- An infrared receiver behind a robot's front bumper must see its charging dock, yet stay out of sight.
- The window closes an opening with round ends, 59.5 x 16.5 mm, centred 56.2 mm above the floor.
- The ABS bumper wall is 2.5 mm thick there. It curves about an upright axis; its inner face has a radius of 164.5 mm at the opening's centre and leans in by 1° toward the top.
- The receiver's two 5 mm lenses sit 8.4 mm apart at a height of 55 mm, and stay more than 8 mm behind the window.
- Inside the bumper, ribs stand 34.5 mm to each side of the opening's middle.
- The bumper meets furniture at 0.3 m/s with 2.9 kg behind it, many times a day.
- Nothing may show on the outside that holds the window.
- Yearly need: 100,000.

Infrared must pass and visible light must not, so the window is moulded in black infrared-passing PC. It goes in from behind, so its flange and joint stay out of sight.

- **Pane:** 1.4 mm thick and curved like the wall, so its flange lies flat against the inner face. At 65.5 x 22.5 mm it overlaps the opening by 3 mm all round and clears the ribs.
- **Rim:** a ring 1.3 mm wide enters the opening with 0.15 mm of play and centres the pane. It ends 1.1 mm behind the bumper's face, so flat furniture touches the bumper first.
- **Joint:** a ridge 0.4 mm high and 0.4 mm wide runs round the flange just outside the opening. It melts in an ultrasonic weld, so no screw or glue shows.
- **Mould:** the parting follows the curve. The gate is on the lower edge, which the bumper hides.

CAD program (build123d, mm):

```python
"""Front window."""

import math
from build123d import *

WALL = 2.0
SKIN = 2.5
DRAFT = 1.0
RIB_DRAFT = 0.6
DIRECTOR = 0.4  # height of the ridges that melt in an ultrasonic weld
SHELF = 26
SHELF_TOP = SHELF + WALL
BUMPER_R = 167.5
WINDOW_W, WINDOW_H, WINDOW_Z = 59.5, 16.5, 56.2
ADD, CUT, KEEP = Mode.ADD, Mode.SUBTRACT, Mode.INTERSECT


def stadium(w, h, at=(0, 0)):
    with BuildSketch() as sketch:
        with Locations(at):
            SlotOverall(max(w, h), min(w, h), rotation=0 if w > h else 90)
    return sketch.sketch


def poly(points, r=0.0):
    with BuildSketch() as sketch:
        with BuildLine():
            Polyline(*points, close=True)
        make_face()
        if r:
            fillet(sketch.vertices(), r)
    return sketch.sketch


def shape(*steps):
    """Sketches combined in turn; a step is a sketch, or a sketch and its mode."""
    with BuildSketch() as sketch:
        for step in steps:
            add(step[0], mode=step[1]) if isinstance(step, tuple) else add(step)
    return sketch.sketch


def prism(sketch, z0, z1, taper=RIB_DRAFT, on=Plane.XY):
    """The sketch extruded from z0 to z1 of that plane, with its sides drafted inward on the way."""
    solids = []
    for face in sketch.faces():
        solid = Solid.extrude(face.moved(Pos(0, 0, z0)), (0, 0, z1 - z0))
        if taper:
            sides = [side for side in solid.faces() if abs(side.normal_at().Z) < 0.5]
            solid = solid.draft(sides, Plane((0, 0, z0), z_dir=(0, 0, z1 - z0)), taper)
        solids.append(solid.moved(on.location))
    return solids


def pad(sketch, z0, z1, taper=RIB_DRAFT, mode=ADD, on=Plane.XY, twin=False):
    """A drafted extrusion; twin repeats it on the other side of the robot."""
    solids = prism(sketch, z0, z1, taper, on)
    add(solids + [solid.mirror(Plane.YZ) for solid in solids if twin], mode=mode)


def turned(profile, at=((0, 0),), mode=ADD):
    """A profile of (radius, z) revolved about an upright axis at each place."""
    solid = Solid.revolve(Plane.XZ * poly(profile).face(), 360, Axis.Z).rotate(Axis.Z, 90)
    add([solid.moved(Pos(*place)) for place in at], mode=mode)


def bumper_wall(z, inset=0.0):
    """The bumper's radius at a height."""
    return BUMPER_R - inset - (z - SHELF_TOP) * math.tan(math.radians(DRAFT))


def pane(outline, opening):
    """A window that lies against the inside of the bumper, straight ahead of its axis; a rim locates it in the opening."""
    band = lambda inner, outer: [(bumper_wall(30, inner), 30), (bumper_wall(30, outer), 30), (bumper_wall(72, outer), 72), (bumper_wall(72, inner), 72)]
    with BuildPart() as rim:
        turned(band(SKIN + 0.5, 1.1))
        pad(shape(opening(0), (opening(-2.6), CUT)), 150, 175, 0, KEEP, Plane.XZ)
    with BuildPart() as director:
        turned(band(SKIN + 0.5, SKIN - DIRECTOR))
        pad(shape(opening(1.9), (opening(1.1), CUT)), 150, 175, 0, KEEP, Plane.XZ)
    with BuildPart() as part:
        turned(band(SKIN + 1.4, SKIN))
        pad(outline, 150, 175, 0, KEEP, Plane.XZ)
        add([rim.part, director.part])
    return part.part


outline = lambda more: stadium(WINDOW_W - 0.3 + more, WINDOW_H - 0.3 + more, (0, WINDOW_Z))

result = pane(outline(6.3), outline)
```
